A fruit press's plate, 6 mm stainless steel 304 with a 10 mm centre hole, hangs from its screw by this socket and must turn freely and rock 5 degrees on it. The screw's tip has a 14 mm end collar 5 mm thick, then a 10 mm neck 8 mm long; it stands 2 mm above the underside of a plastic pad, 15.1 mm across and 6 mm high, that is pressed into the socket, and two M5 x 12 screws with 8 mm hexagon heads enter the neck from opposite sides to lift the plate with 0.7 mm of end play. The thrust is 3 kN, at worst 4.5 kN; rinsing water must drain out, the top rim stops against a 23.6 mm nut when the plate is raised, and 10,000 are needed a year.

The socket is turned from 304 bar, the plate's own alloy, so the two can be TIG welded. A 9.6 mm peg, 6 mm long, centres it in the plate's hole.

The bore is 15 mm: it grips the pad by 0.1 mm and clears the collar by 0.5 mm all round, so the plate can rock. A 4 mm floor carries the pad. The outside is 24 mm, which gives the M5 threads a 4.5 mm wall, over five turns.

The heights add up from the plate: 4 mm floor, 2 mm of pad, 5 mm of collar, 0.7 mm of play and half a screw put the M5 axes at 14.2 mm. The socket is 20 mm high, so its rim, and not the screw heads, meets the nut.

A 5 mm drain hole, square to the screws, has its lower edge 0.5 mm below the pad's rim, so water does not stand above that rim.

CAD program (CadQuery, mm):

```python
"""Socket."""

import cadquery as cq

SEAT_PLAY = 0.4  # round each piece that is welded in
TIP_L = 5
PLATE_T = 6
SOCKET_D, SOCKET_H = 24, 20
SOCKET_BORE, SOCKET_FLOOR = 15, 4  # clear of the tip all round
DRAIN_D = 5  # at the back of the socket, level with the pad: rinsing water runs through
PAD_T = 2
PAD_DISH = 4
PEG_D = 10  # centres the socket in the plate
KEEPER_D = 5
END_PLAY = 0.7
EDGE = 0.5  # broken edges
PAD_H = PAD_T + PAD_DISH
DRAIN_Z = SOCKET_FLOOR + PAD_H + DRAIN_D / 2 - EDGE
KEEPER_Z = SOCKET_FLOOR + PAD_T + TIP_L + END_PLAY + KEEPER_D / 2

keeper_hole = (
    cq.Workplane("YZ", origin=(0, 0, KEEPER_Z))
    .circle(KEEPER_D / 2)
    .extrude(SOCKET_D, both=True)
)
drain = (
    cq.Workplane("XZ", origin=(0, 0, DRAIN_Z))
    .circle(DRAIN_D / 2)
    .extrude(-SOCKET_D)
)

socket = (
    cq.Workplane("XY")
    .circle(SOCKET_D / 2)
    .extrude(SOCKET_H)
    .faces(">Z")
    .edges()
    .chamfer(EDGE)
    .faces("<Z")
    .workplane()
    .circle((PEG_D - SEAT_PLAY) / 2)
    .extrude(PLATE_T)
    .faces(">Z")
    .workplane()
    .hole(SOCKET_BORE, SOCKET_H - SOCKET_FLOOR)
    .cut(keeper_hole)
    .cut(drain)
)

result = socket
```
